Design the spindle for the wheel with which our wrapping robot feels its way round a load. We make 300 robots a year.

The datum is the middle of the wheel's tyre. The wheel has a 20 mm bore and a hub 88 long, which runs from 16 on the free side to 72 on the other. It turns freely and must stay on.

The spindle is held in a block 55 high with a 25 mm bore. An M10 knob clamps it from the side, at the block's mid-height. Below the arm, the wheel needs one position, 108.5 from the clamp. Turned over, it must stand above the arm at that distance and at four more, each 22 further. The far end takes a lifting knob with an M8 stud 14 long.

The load pushes the tyre with 250 N, square to the clamp. Some damp is likely.

The hardest case is the highest position, with the tyre 196.5 mm from the clamp and 169 mm from the block. The bending stress is 250 × 169 / 1,516 = 28 MPa in a 24.9 mm shaft. Free-cutting steel is ample, so I turn 11SMnPb30 bar and zinc-plate it.

The shaft is 24.9 mm where the block holds it. It steps down to 19.96 mm for the wheel, and the step is the hub's shoulder. A groove for a retaining ring lies 88.3 mm from it. It is 1.3 mm wide for a 1.2 mm ring, so the hub keeps 0.4 mm of play.

Five drilled seats, 22 mm apart and 10.5 mm across, take the clamp's tip. They fix the height even if the knob is only hand-tight. They lie square to the push, near the neutral axis. The far end narrows to 16 mm and has an M8 thread 16 mm deep.

CAD program (build123d, mm):

```python
"""Feeler spindle. z = 0 is the floor, 92 below the middle of the tyre; the wheel's free side points down."""

import math
from build123d import *

PITCH = {3: 0.5, 4: 0.7, 5: 0.8, 6: 1, 8: 1.25, 10: 1.5, 12: 1.75, 20: 2.5}
UP = (0, 0, 0)
FORE = (-90, 0, 0)


def at(x=0, y=0, z=0, way=UP, turn=0):
    return Location((x, y, z), way) * Rot(0, 0, turn)


def outline(*corners):
    """A flat face through corners (x, y) or (x, y, radius)."""
    points, ends = [Vector(c[0], c[1]) for c in corners], []
    for k, (p, c) in enumerate(zip(points, corners)):
        a, b = (points[k - 1] - p).normalized(), (points[(k + 1) % len(points)] - p).normalized()
        r, half = c[2] if len(c) > 2 else 0, math.radians(a.get_angle(b)) / 2
        ends.append((p + a * (r / math.tan(half)), p + (a + b).normalized() * (r / math.sin(half) - r), p + b * (r / math.tan(half))) if r else (p, None, p))
    edges = []
    for (start, middle, end), following in zip(ends, ends[1:] + ends[:1]):
        if middle is not None:
            edges.append(Edge.make_three_point_arc(start, middle, end))
        if (following[0] - end).length > 1e-6:
            edges.append(Edge.make_line(end, following[0]))
    face = Face(Wire(edges))
    return face if face.normal_at().Z > 0 else -face


def tapped(d, depth, *places):
    """Blind tapped holes, drilled three pitches deeper."""
    core, deep = (d - PITCH[d]) / 2, depth + 3 * PITCH[d]
    tool = Solid.revolve(Plane.XZ * outline((0, 0), (d / 2, 0), (d / 2, -depth), (core, -depth), (core, -deep), (0, -deep - 0.6 * core)), 360, Axis.Z)
    with Locations(*places):
        add(tool, mode=Mode.SUBTRACT)


def turned(*profile):
    """Revolves a half section, given as (diameter, z) or (diameter, z, radius), about z."""
    add(Solid.revolve(Plane.XZ * outline(*((p[0] / 2, *p[1:]) for p in profile)), 360, Axis.Z))


FEELER_HUB = (76, 164)
SPINDLE_TOP, BLOCK_Z = 362, (173, 228)
DIMPLES = [sum(BLOCK_Z) / 2 + 22 * k for k in range(5)]  # the clamp's seats along the spindle: the first serves below the arm, and all five above it when the spindle is turned over

low, high = FEELER_HUB[0] - 0.3, FEELER_HUB[1]
with BuildPart() as spindle:
    turned((0, low - 7), (18, low - 7), (19.96, low - 6), (19.96, low - 1.3), (19, low - 1.3), (19, low), (19.96, low), (19.96, high), (23.9, high), (24.9, high + 0.5), (24.9, SPINDLE_TOP - 26), (16, SPINDLE_TOP - 20), (16, SPINDLE_TOP), (0, SPINDLE_TOP))
    tapped(8, 16, at(z=SPINDLE_TOP))
    with Locations(*(at(0, 24.9 / 2, z, FORE) for z in DIMPLES)):  # seats for the clamp knob's tip
        add(Solid.revolve(Plane.XZ * outline((0, 0), (5.25, 0), (5.25, -2), (0, -5.15)), 360, Axis.Z), mode=Mode.SUBTRACT)

result = spindle.part
```
